Cover for the left flank of a robot's torso, from the hip cover up to the shoulder, 200 a year.

Origin midway between the hips; x outward, y back, z up.
- Side frame: face at x 120, M3 threads at (y, z) (−66, 318), (62, 318), (−66, 440).
- Shoulder drive on an axis at y 15, z 497: its mount is 90 across out to x 174, with a stop ring of 88 out to 180.5 and the heads of that ring's two screws out to 184.5.
- The arm's yoke is put in from outside, after this cover. Its hub is 56 across, with one lug that reaches 33 from the axis and then turns behind the cover.
- A 6 mm arm cable comes out at (25, 395).
- Chest and back covers adjoin in front and behind. Their screws at (±68, 410) must be reachable with this cover on.
- Hip cover below: arched, top at z 284.
- Knocks only. Forming tools open in one straight line.

Everything that passes this cover does so sideways: screws, yoke, cable and screwdriver. So it is moulded in PC-ABS with the pull along x, and each hole tapers that way.

- A flared socket grows out of the flank round the shoulder mount and ends at x 190. Its inside face at 187 is 2.5 clear of the heads of the stop ring's screws.
- Its opening is about 62 wide. Hub and lug together measure 28 + 33 = 61, and need a circle of 61.6 as the lug is 12 wide, so the yoke goes in off centre, with 0.4 of play, and is centred behind the wall. A hole for the lug's full circle would have to be over 66.
- The wall is 3 on the flank. The socket's root is rounded with 1.5 outside and 4.5 inside, which keeps that thickness round the corner.
- Toward the socket's end the slope is steep, and 3 measured along the radius are less square to the wall: with the inside circle also at x 185, only about 1.7 would be left just before it. So that circle lies at x 183.5, which makes the wall there about 3. Nearer the root, where the slope is gentler, it is about 2.7.
- Three hollow bosses reach in to the side frame; the screws sit at their floors.
- Two holes of about 7 let a driver through to the neighbours' screws.
- The cable has a hole of about 16.

The part in build123d (millimetres):

```python
"""Left side shell."""

import math
from dataclasses import dataclass, replace
from functools import cache
from build123d import *

X, Y, Z = Vector(1, 0, 0), Vector(0, 1, 0), Vector(0, 0, 1)
PLANES = {"x": (Plane.YZ, X), "y": (Plane.XZ, Y), "z": (Plane.XY, Z)}
ADD, CUT, KEEP = Mode.ADD, Mode.SUBTRACT, Mode.INTERSECT
SPINE_Y = 15
SHOULDER_Z = 497
SEAM = 0.3  # half the gap between two covers
CLEARANCE = {2: 2.4, 2.5: 2.9, 2.9: 3.4, 3: 3.4, 4: 4.5, 5: 5.5, 6: 6.6}
COUNTERBORE = {2: 4.4, 2.5: 5.1, 2.9: 6.5, 3: 6.1, 4: 7.6, 5: 9.1, 6: 10.6}
CAP = "ISO4762"
FRAME_OUT = 120
SHELF_Z = 250
RIB_ZS = (188, 410)
DRIVER_D = 7
SIDE_BOSS_FOOT = 18
SHELL_FOOT_Z = 195
SOCKET_X = 190
ARM_CABLE_HOLE = (25, 395)
PANEL = 3
DRAFT, FLANK_DRAFT = math.tan(math.radians(0.6)), math.tan(math.radians(2))
TORSO = (
    (100, 138, -116, 100, 2.7), (230, 150, -128, 112, 2.7), (330, 159, -131, 119, 2.65), (440, 163, -131, 123, 2.6),
    (500, 162, -121, 120, 2.6), (540, 156, -104, 110, 2.65), (566, 146, -83, 96, 2.7), (584, 131, -54, 72, 2.8),
    (594, 108, -22, 42, 2.9), (597, 70, 0, 20, 3),
)
SHOULDER = (
    (-112, 40, -40, 40, 2), (-85, 41, -41, 40, 2.1), (-55, 43, -43, 40, 2.7), (-28, 47, -44.5, 40, 4), (0, 49, -44.5, 40, 5),
    (22, 44, -44.5, 40, 5), (36, 33, -43, 39, 4.5), (44, 21, -37, 33, 3.5), (48, 10, -22, 19, 2.6), (49.3, 2, -3, 3, 2),
)
BICEPS = ((-275, 38, -46, 24, 2.4), (-235, 45, -50, 36, 2.4), (-190, 48, -50, 43, 2.2), (-150, 44, -45, 43, 2.1), (-92, 39, -39, 39, 2))
ELBOW = (
    (-138, 40, -20, 60, 2), (-103, 43, -22, 62, 2.1), (-65, 46.5, -26, 62, 2.5), (-30, 49.5, -31, 59, 3.2), (0, 50.5, -34, 51, 4),
    (17, 50.5, -31, 42, 4.5), (31, 49.5, -21, 31, 4.5), (39, 45, -7, 18, 4),
)
CUFF = (
    (-27, 8, -31, 31, 4), (-22, 18, -37, 37, 4.5), (-13, 25, -38, 38, 5), (0, 28, -38, 38, 5), (35, 32, -39, 39, 3.2),
    (75, 38, -40, 40, 2.2), (122, 41, -41, 41, 2),
)
CREST_Y, CREST_INSET = 10, 1  # where chest plate and back plate meet over the shoulders; their drafted edges start that far inside the outlines
PARTING = {TORSO: ("y", CREST_Y), SHOULDER: ("y", 0), BICEPS: ("y", 0), CUFF: ("y", 0), ELBOW: ("x", 0)}
CHEST_EDGE = [(58, 125, 26), (87, 236, 300), (133, 372, 160), (139, 510, 300), (128, 620, 0)]
FLANK_EDGE = [(-104, 120, 0), (-104, 291, 86), (88, 291, 62), (88, 120, 0)]


def frame(origin=(0, 0, 0), z=Z, y=None):
    """A place whose own z, and own y if given, point along those ways."""
    y = y if y is not None else Y if abs(z.Z) > 0.9 else Z
    return Plane(origin, y.cross(z), z).location


def both_sides(half):
    return [*half, *[(-u, *rest) for u, *rest in reversed(half)]]


def belt(arcs):
    """The face inside a taut belt laid anticlockwise round circles (u, v, r); a negative radius presses from outside."""
    runs = []
    for (u0, v0, r0), (u1, v1, r1) in zip(arcs, [*arcs[1:], arcs[0]]):
        heading = math.atan2(v1 - v0, u1 - u0) + math.asin((r0 - r1) / math.hypot(u1 - u0, v1 - v0))
        out = Vector(math.sin(heading), -math.cos(heading))
        runs.append((Vector(u0, v0) + out * r0, Vector(u1, v1) + out * r1, heading))
    edges = []
    for (_, _, r), before, after in zip(arcs, [runs[-1], *runs], runs):
        if (before[1] - after[0]).length > 1e-6:
            edges.append(Edge.make_tangent_arc(before[1], (math.cos(before[2]), math.sin(before[2])), after[0]))
        edges.append(Edge.make_line(*after[:2]))
    return Face(Wire(edges))


def outline(points, grow=0.0):
    """The face inside corners (u, v) or (u, v, radius), grown all round by that much."""
    points = [(*p, 0)[:3] for p in points]
    if sum(a[0] * b[1] - b[0] * a[1] for a, b in zip(points, [*points[1:], points[0]])) < 0:
        points.reverse()
    arcs = []
    for before, (u, v, r), after in zip([points[-1], *points], points, [*points[1:], points[0]]):
        here = Vector(u, v)
        a, b = (here - Vector(*before[:2])).normalized(), (Vector(*after[:2]) - here).normalized()
        r = math.copysign(r, a.cross(b).Z)
        centre = here + Z.cross(a + b) / (1 + a.dot(b)) * (r or -grow)
        arcs.append((centre.X, centre.Y, r and r + grow))
    return belt(arcs)


def prism(face, axis, lo, hi):
    """A face drawn in (y, z), (x, z) or (x, y), swept along x, y or z."""
    plane, way = PLANES[axis]
    return Solid.extrude(Pos(way * lo) * plane.location * face, way * (hi - lo))


def slab(faces, axis, lo, hi, mode=ADD):
    """Extrudes one sketch or several between two levels of an axis."""
    add([prism(face, axis, lo, hi) for face in (faces if isinstance(faces, list) else [faces])], mode=mode)


def spun(profile):
    """A solid turned about z from points (diameter, z) or (diameter, z, chamfer)."""
    spots, points = [Vector(p[0] / 2, 0, p[1]) for p in profile], []
    for k, (spot, point) in enumerate(zip(spots, profile)):
        near = (spots[k - 1], spots[(k + 1) % len(spots)])
        points += [spot + (n - spot).normalized() * point[2] for n in near] if len(point) > 2 else [spot]
    return Solid.revolve(Face(Wire.make_polygon(points)), 360, Axis.Z)


def turned(profile, places=(Location(),), mode=ADD):
    """Revolves a profile at each place."""
    solid = spun(profile)
    add([place * solid for place in places], mode=mode)


@dataclass(frozen=True)
class Screws:
    """A set of like screws. Each seat lies in the joint face, its z toward the head; grip is what lies under the head."""

    d: float
    length: float
    grip: float
    seats: list
    kind: str = CAP

    def at(self, place):
        return replace(self, seats=[place * s for s in self.seats])


def screws(d, length, grip, points, way=Z, kind=CAP):
    return Screws(d, length, grip, [frame(p, way) for p in points], kind)


def posts(s, way=1, d=9.8, length=90):
    """Drafted bosses from the screws' joint face toward the heads (1) or the tips (-1)."""
    return [p * spun([(0, 0), (d, 0), (d + 2 * DRAFT * length, way * length), (0, way * length)]) for p in s.seats]


def wells(*sets, depth=90):
    """The drafted holes down which screws reach the floors of hollow bosses."""
    def well(s):
        hole, wide = CLEARANCE[s.d], COUNTERBORE[s.d]
        return spun([(0, 0), (hole, 0), (hole + 2 * DRAFT * s.grip, s.grip), (wide, s.grip), (wide + 2 * DRAFT * depth, depth), (0, depth)])

    return [p * well(s) for s in sets for p in s.seats]


def drafted(points, axis, parting, far, grow=0.0, way=1):
    """An outline swept from a parting plane, growing (1) or shrinking (-1) by the draft."""
    plane, along = PLANES[axis]
    ends = ((parting, grow), (far, grow + way * DRAFT * abs(far - parting)))
    return Solid.make_loft([Pos(along * level) * plane.location * outline(points, by).outer_wire() for level, by in ends], ruled=True)


def evened(rows, count=22):
    """Rows at even steps, on curves through the given ones that never overshoot them."""
    steps = [math.hypot(b[0] - a[0], max(abs(v - u) for u, v in zip(a[1:4], b[1:4]))) for a, b in zip(rows, rows[1:])]
    rates = [[(v - u) / h for u, v in zip(a, b)] for a, b, h in zip(rows, rows[1:], steps)]
    slopes = [rates[0], *([2 * p * q / (p + q) if p * q > 0 else 0 for p, q in zip(a, b)] for a, b in zip(rates, rates[1:])), rates[-1]]
    for i in range(count):
        s, k = i * sum(steps) / (count - 1), 0
        while k < len(steps) - 1 and s > steps[k]:
            s, k = s - steps[k], k + 1
        t, h = s / steps[k], steps[k]
        yield [(1 + 2 * t) * (1 - t) ** 2 * a + t * (1 - t) ** 2 * h * p + t * t * (3 - 2 * t) * b + t * t * (t - 1) * h * q
               for a, b, p, q in zip(rows[k], rows[k + 1], slopes[k], slopes[k + 1])]


def section(z, half, front, back, fullness, axis="", level=0, count=28):
    """Points round one row; the flanks lean in from the parting plane across that axis."""
    middle = level if axis == "y" else (front + back) / 2
    for k in range(count):
        turn = 2 * math.pi * (k + 3.5) / count
        c, s = math.cos(turn), math.sin(turn)
        reach = (abs(c) ** fullness + abs(s) ** fullness) ** (-1 / fullness)
        u, v, deep = reach * c, reach * s, back - middle if s > 0 else middle - front
        yield Vector(u * (half - FLANK_DRAFT * deep * abs(v) * (axis == "y")), middle + v * (deep - FLANK_DRAFT * half * abs(u) * (axis == "x")), z)


@cache
def skin(rows, inset=0.0):
    """The smooth solid lofted through rows, or the one that lies inset below its surface."""
    grid, wires = [list(section(*row, *PARTING.get(rows, ()))) for row in evened(rows)], []
    for i, ring in enumerate(grid):
        below, above = grid[max(i - 1, 0)], grid[min(i + 1, len(grid) - 1)]
        points = [p - (ring[(k + 1) % len(ring)] - ring[k - 1]).cross(above[k] - below[k]).normalized() * inset for k, p in enumerate(ring)]
        if i in (0, len(grid) - 1):
            level = sum(p.Z for p in points) / len(points)
            points = [Vector(p.X, p.Y, level) for p in points]
        wires.append(Wire([Edge.make_spline(points, periodic=True, parameters=list(range(len(points) + 1)))]))
    return Solid.make_loft(wires)


SHOULDER_AXIS = frame((FRAME_OUT, SPINE_Y, SHOULDER_Z), X, -Z)
SIDE_SHELL_SCREWS = screws(3, 10, 3, [(FRAME_OUT, y, z) for y, z in ((-66, 318), (62, 318), (-66, 440))], X)


def rib_ear(way, z):
    return 84 if way < 0 and z < SHELF_Z else 68


def driver_holes(z):
    """Through these, chest plate and back plate are unscrewed while all else stays on."""
    turned([(0, FRAME_OUT), (DRIVER_D + 1, FRAME_OUT), (DRIVER_D - 1, 201), (0, 201)], [frame((0, way * rib_ear(way, z), z), X) for way in (-1, 1)], CUT)


@cache
def flank_body(inset=0.0):
    """The torso with the flared socket round the shoulder module, rounded at its root."""
    rows = [(105, 84, -7), (145, 77, -7), (168, 66, -7), (185 - inset / 2, 55, -6), (SOCKET_X - inset, 47, -4)]  # x, radius, drop; the steep end is inset along x too
    socket = Solid.make_loft([Wire.make_circle(r - inset, Plane((x, SPINE_Y, SHOULDER_Z + drop), -Z, X)) for x, r, drop in rows])
    body = skin(TORSO, inset) + socket
    return body.fillet(PANEL / 2 + inset, new_edges(skin(TORSO, inset), socket, combined=body))


body = None

with BuildPart() as part:
    add(body or flank_body())
    slab(outline([(60, SHELL_FOOT_Z + 1), (200, SHELL_FOOT_Z - 4), (200, 620), (60, 620)]), "y", -139, 139, KEEP)
    add([drafted(both_sides(CHEST_EDGE), "y", CREST_Y, way * 140, 2 * SEAM - CREST_INSET) for way in (-1, 1)], mode=CUT)
    add(drafted(FLANK_EDGE, "x", 50, 201, way=-1), mode=CUT)
    add(flank_body(PANEL).cut(*posts(SIDE_SHELL_SCREWS)), mode=CUT)
    add(posts(SIDE_SHELL_SCREWS, length=SIDE_BOSS_FOOT))  # the top boss reaches in behind the chest plate's edge
    turned([(0, 60), (63, 60), (61, 81), (0, 81)], [SHOULDER_AXIS], CUT)
    turned([(0, 140), (17, 140), (14, 201), (0, 201)], [frame((0, *ARM_CABLE_HOLE), X)], CUT)
    add(wells(SIDE_SHELL_SCREWS), mode=CUT)
    driver_holes(RIB_ZS[1])

result = part.part
```
